- Compound gear in a mini servo, between the second gear and the output; 50,000 a year.
- Datum: underside of the gear, z=0, on its axis.
- Turns freely on a fixed, hardened 1.5 h6 pin, greased.
- End faces: another gear's top at z=−0.05, a brass bush at z=5.6.
- Driven by a 9-tooth pinion, module 0.25, shift +0.45, centres 6.5, z=−0.3 to 2.15.
- Drives a 25-tooth wheel, module 0.4, shift −0.4, tip 10.46, centres 7.2, z=2.3 to 5.4.
- Both meshes 20°. At stall the driven wheel takes 0.71 N·m.
- The output shaft, radius 1.5, stands 7.2 away.
- Shop limits: no hob finer than module 0.3; a 1.5 mm bore can be neither reamed nor ground.

The centres fix the teeth: 52 at module 0.25 leaves 43 for the wheel, and 36 at module 0.4 leaves 11 for the pinion. The wheel is too fine for the shop's hobs, so both are moulded together in steel, which also saves a pressed joint.

At stall the pinion pushes with 142 N (0.71 N·m over 5 mm). That calls for case-hardened 16MnCr5, hard on the flanks and tough inside. The pinion is 3.5 long, so nearly all of the driven wheel's 3.1 face stays in mesh whatever the end float. It is shifted outwards by 0.4 against undercut, and 1.08 of steel remains between tooth root and bore.

The wheel is 2 thick and 11.02 across, which clears the output shaft by 0.2.

The bore is 1.515, broached while the steel is soft and gauged after hardening. Lead-ins at both ends help it over the pin, and a chamfer on the pinion's top eases it into mesh.

The model, in CadQuery:

```python
"""Third gear."""

from math import acos, cos, pi, radians, sin, tan
import cadquery as cq

RUN = 0.015


class Gear:
    def __init__(self, module, teeth, shift, tip_d, thinning, gap_first, z0, z1):
        self.module = module
        self.teeth = teeth
        self.shift = shift
        self.tip_d = tip_d
        self.thinning = thinning  # its share of the backlash
        self.gap_first = gap_first  # a gap, not a tooth, points to +x at mid travel
        self.z0 = z0  # underside and top of the teeth above the case bottom
        self.z1 = z1

    @property
    def root_d(self):
        return self.module * (self.teeth - 2 * DEDENDUM + 2 * self.shift)

    @property
    def face(self):
        return self.z1 - self.z0


PRESSURE_ANGLE = 20
DEDENDUM, ROOT_ROUND = 1.3, 0.3  # in modules: depth under the pitch line, height of the rounded root
THIRD_WHEEL = Gear(0.25, 43, -0.45, 11.02, 0.04, False, 21.6, 23.6)
THIRD_PINION = Gear(0.4, 11, 0.4, 5.46, 0.015, False, THIRD_WHEEL.z1, 27.1)
TOOTH_CHAMFER = 0.1
PIN_D = 1.5
GEAR_BORE_D = PIN_D + RUN


def polar(r, angle):
    return r * cos(angle), r * sin(angle)


def flank(gear):
    """(radius, angle from the tooth's middle) up one involute flank."""
    alpha = radians(PRESSURE_ANGLE)
    pitch_r = gear.module * gear.teeth / 2
    thickness = gear.module * (pi / 2 + 2 * gear.shift * tan(alpha)) - gear.thinning

    def half_angle(r):
        roll = acos(min(pitch_r * cos(alpha) / r, 1))
        return thickness / (2 * pitch_r) + tan(alpha) - alpha - tan(roll) + roll

    foot_r = gear.root_d / 2 + ROOT_ROUND * gear.module
    return [(r, half_angle(r)) for r in (foot_r + (gear.tip_d / 2 - foot_r) * k / 6 for k in range(7))]


def teeth(gear, z):
    """The plan of a spur gear at height z."""
    points = flank(gear)
    (foot_r, foot_a), (tip_r, tip_a), step = points[0], points[-1], 2 * pi / gear.teeth
    first_a = gear.gap_first / 2 * step
    plan = cq.Workplane("XY", origin=(0, 0, z)).moveTo(*polar(foot_r, first_a - foot_a))
    for a in (first_a + k * step for k in range(gear.teeth)):
        plan = (
            plan.spline([polar(r, a - half) for r, half in points[1:]], includeCurrent=True)
            .threePointArc(polar(tip_r, a), polar(tip_r, a + tip_a))
            .spline([polar(r, a + half) for r, half in reversed(points[:-1])], includeCurrent=True)
            .threePointArc(polar(gear.root_d / 2, a + step / 2), polar(foot_r, a + step - foot_a))
        )
    return plan.close()


def revolved(points):
    """A half section through (radius, z) points, revolved about z."""
    return cq.Workplane("XZ").polyline(points).close().revolve(360, (0, 0, 0), (0, 1, 0))


def pinion(gear, z):
    """Pinion teeth from z up, chamfered at the end that slides into mesh."""
    tip_r, top = gear.tip_d / 2, z + gear.face
    chamfer = revolved([(tip_r - TOOTH_CHAMFER, top), (tip_r + TOOTH_CHAMFER, top), (tip_r + TOOTH_CHAMFER, top - 2 * TOOTH_CHAMFER)])
    return teeth(gear, z).extrude(gear.face).cut(chamfer)


def pin_bore(z0, z1):
    """A running bore for the centre pin, with a lead-in at each end."""
    r, mouth_r, depth = GEAR_BORE_D / 2, GEAR_BORE_D / 2 + TOOTH_CHAMFER, TOOTH_CHAMFER
    return revolved([(0, z0), (mouth_r, z0), (r, z0 + depth), (r, z1 - depth), (mouth_r, z1), (0, z1)])


result = (
    teeth(THIRD_WHEEL, 0)
    .extrude(THIRD_WHEEL.face)
    .union(pinion(THIRD_PINION, THIRD_WHEEL.face))
    .cut(pin_bore(0, THIRD_WHEEL.face + THIRD_PINION.face))
)
```
